- First reduction in a toy robot's gearbox. It turns the drive from an upright motor to a cross shaft.
- Datum: its own axis, on the gearbox's middle plane; "left" is along the axis.
- Motor pinion: acetal, 9 teeth, module 0.5, tip radius 2.8. Its axis crosses this one at right angles at the datum; its teeth lie 4.3 to 8.3 above. 6,600 rpm, 0.8 N mm. Reduction here about 2.7.
- Next gear: acetal, centre 10.5 away. Its 32-tooth wheel, module 0.5, lies 5.2 to 8.2 right. Its own pinion, tip radius 3.1, fills the space left of that. Reduction 3.2.
- Fixed steel shaft, 2 mm. Housing faces at 8.7 right and 2.4 left.
- Greased, indoors. 100,000 a year.

The reductions fix 24 crown teeth and a 10-tooth pinion, in one piece. Torque is only 0.8 × 24/9 = 2.1 N mm, so a moulding is strong enough. PA6 is chosen because both mating gears are acetal, and unlike plastics wear less on each other.

The crown teeth stand on a disc of 6.8 mm radius, which passes the next gear's pinion with 10.5 - 6.8 - 3.1 = 0.6 mm. They are 1.1 mm high and taper from 0.98 to 0.26 mm, so they draw straight out of the mould. They face left, so the motor pinion pushes the gear against the right housing face and the mesh keeps its depth.

The pinion is 4.2 mm wide for a 3 mm wheel, to allow for end play. A 4 mm boss runs left to 2.0 mm, 0.4 mm short of the housing face. The float is only 0.2 mm, as the crown teeth, with their tips 1.95 mm right, then bottom on the motor pinion's root of 1.75 mm radius; in running, the pinion's push keeps them off it. The bore is 2.1 mm along a 3 mm land at that end and then widens for draft.

The part in FreeCAD (millimetres):

```python
"""Crown gear."""

import math
import FreeCAD as App
import Part
from FreeCAD import Vector

BOSS_DRAFT = 0.7
BORE_DRAFT = 0.55
LAND = 3  # of a drafted bore is straight and bears
MODULE, PRESSURE, BACKLASH = 0.5, 20, 0.06
PINION_SHIFT = 0.25  # with all play taken up, each mesh keeps a contact ratio over 1.1
CROWN_TEETH = 24
PINION_TEETH = 10
CROWN_X = (-8.7, -4.5, -3.05, 2)
CROWN_RING, CROWN_TOOTH = (5.6, 6.8), (1.1, 0.98, 0.26)  # radii; height, root and tip. The rim clears the second gear's pinion by 0.57
GEAR_BORE = 2.1
GEAR_BOSS = 4


def polar(radius, angle, z):
    return Vector(radius * math.cos(math.radians(angle)), radius * math.sin(math.radians(angle)), z)


def slant(angle):
    return math.tan(math.radians(angle))


def peg(d, start, end, draft=BOSS_DRAFT):
    """A round boss, d across at level start and widening by draft toward level end."""
    long = abs(end - start)
    return Part.makeCone(d / 2, d / 2 + long * slant(draft), long, Vector(0, 0, start), Vector(0, 0, end - start))


def bearing(d, start, end):
    """A bore with a straight land at level start, behind which it opens by its draft toward level end."""
    long = start - end - LAND
    down = Vector(0, 0, -1)
    land = Part.makeCylinder(d / 2, LAND, Vector(0, 0, start), down)
    relief = Part.makeCone(d / 2, d / 2 + long * slant(BORE_DRAFT), long, Vector(0, 0, start - LAND), down)
    return [land, relief]


def gear(teeth, shift, z):
    """Involute teeth, the first on +x."""
    pitch = MODULE * teeth / 2
    base = pitch * math.cos(math.radians(PRESSURE))
    root, tip = pitch + MODULE * (shift - 1.25), pitch + MODULE * (shift + 1)

    def involute(r):
        roll = math.sqrt(max((r / base) ** 2 - 1, 0))
        return roll - math.atan(roll)

    def half(r):
        thickness = MODULE * (math.pi / 2 + 2 * shift * slant(PRESSURE)) - BACKLASH
        return math.degrees(thickness / (2 * pitch) + involute(pitch) - involute(r))

    middle = (base + tip) / 2
    edges = []
    for k in range(teeth):
        a, after = k * 360 / teeth, (k + 1) * 360 / teeth
        p = [polar(r, a - half(max(r, base)), z) for r in (root, base, middle, tip)]
        q = [polar(r, a + half(max(r, base)), z) for r in (root, base, middle, tip)]
        edges += [
            Part.LineSegment(p[0], p[1]).toShape(),
            Part.Arc(p[1], p[2], p[3]).toShape(),
            Part.LineSegment(p[3], q[3]).toShape(),
            Part.Arc(q[3], q[2], q[1]).toShape(),
            Part.LineSegment(q[1], q[0]).toShape(),
            Part.LineSegment(q[0], polar(root, after - half(base), z)).toShape(),
        ]
    return Part.Face(Part.Wire(edges))


def make_crown_gear():
    """The gears lie as in the gearbox, with z toward the robot's left."""
    start, back, face, end = CROWN_X
    high, root, tip = CROWN_TOOTH
    pinion = gear(PINION_TEETH, PINION_SHIFT, start).extrude(Vector(0, 0, back - start))
    ring = Part.makeCylinder(CROWN_RING[1], face - back, Vector(0, 0, back))
    boss = peg(GEAR_BOSS, end, face)

    inner = CROWN_RING[0]
    corners = [(-root / 2, face), (root / 2, face), (tip / 2, face + high), (-tip / 2, face + high)]
    points = [Vector(inner, y, z) for y, z in corners]
    profile = Part.Face(Part.makePolygon(points + points[:1]))
    tooth = profile.extrude(Vector(CROWN_RING[1] - 0.05 - inner, 0, 0))
    crown = [tooth.rotated(Vector(0, 0, 0), Vector(0, 0, 1), k * 360 / CROWN_TEETH) for k in range(CROWN_TEETH)]

    part = ring.multiFuse([pinion, boss] + crown).removeSplitter()
    for bore in bearing(GEAR_BORE, end, start):
        part = part.cut(bore)
    return part.removeSplitter()


result = make_crown_gear()
Part.show(result)
```
